Twelve lamps on a board near the top of a robot column shine downward, and this part must bring their light out as a glowing line round the column, visible from every side. It lies between the column's covers and a cap with the outline it must match: from the main axis, x −106.5 to 57.5, y 74.5 in front, 177.5 mm radius behind and 6.5 mm corners. In the same layer is a 5 mm thick head plate, x −64 to 46.5 and y 85 to 159, with a 16 mm wide tongue forward to y 80 and an ear out to x 52 from y 146; a counterweight rises through x −37 to 36, y 113.5 to 160.5, and the lamps' cable comes up at x −72, y 120. The lamp board is 3 mm above, the edge is wiped with 70 % ethanol, and 150 bands are needed a year.

Light that enters the top face has to leave at the rim, so the band is one flat ring of frosted PET, which scatters it outward. PET also stands up to ethanol; acrylic tends to craze at laser-cut edges when wiped with it. A flat outline at 150 a year suits laser cutting and needs no tool.

The sheet is 5 mm thick, like the head plate, so the cap bears on both. The inner opening follows the head plate with 0.2 mm all round. This locates the band, and the cap holds it down, so it needs no screws that would cast shadows.

The ring stays closed, though it narrows to 5.3 mm in front of the plate's tongue. Behind, the opening extends to y 161.5, 1 mm past the counterweight. A notch on the left, out to x −77, passes the lamps' cable.

The part in build123d (millimetres):

```python
"""Light band."""

from build123d import *

FOOT_Z = 44
FRONT_Y = 76
BACK_R = 176
TOP_Z = 775
BAND_T = 5
SLOTTED_SIDE = [(-93, FOOT_Z), (-103, 400), (-105, TOP_Z)]
FLARED_SIDE = [(134, FOOT_Z), (80, 377), (56, TOP_Z)]
WEIGHT_X = (-37, 36)
WEIGHT_Y = (113.5, 160.5)
HOLLOW = (WEIGHT_X[0] - 1, WEIGHT_X[1] + 1, WEIGHT_Y[0] - 1, WEIGHT_Y[1] + 1)
LAMP_PLUG = (-72, 120)
CUT = Mode.SUBTRACT


def patch(x0, x1, y0, y1, r=0, mode=Mode.ADD):
    with Locations(((x0 + x1) / 2, (y0 + y1) / 2)):
        RectangleRounded(x1 - x0, y1 - y0, r, mode=mode) if r else Rectangle(x1 - x0, y1 - y0, mode=mode)


def cap_outline(grow):
    with BuildSketch() as outline:
        Circle(BACK_R + grow)
        patch(SLOTTED_SIDE[2][0] - grow, FLARED_SIDE[2][0] + grow, FRONT_Y - grow, 200, mode=Mode.INTERSECT)
        fillet(outline.vertices(), 5 + grow)
    return outline.sketch


def head_outline(gap):
    with BuildSketch() as outline:
        for x0, x1, y0, y1 in ((-64, 46.5, 85, 159), (-8, 8, 80, 100), (30, 52, 146, 159)):
            patch(x0 - gap, x1 + gap, y0 - gap, y1 + gap, 3 + gap)
    return outline.sketch


with BuildPart() as band:
    with BuildSketch():
        add(cap_outline(1.5))
        add(head_outline(0.2), mode=CUT)
        patch(*HOLLOW, 1, CUT)
        patch(LAMP_PLUG[0] - 5, 0, LAMP_PLUG[1] - 6, LAMP_PLUG[1] + 6, 1, CUT)
    extrude(amount=BAND_T)

result = band.part
```
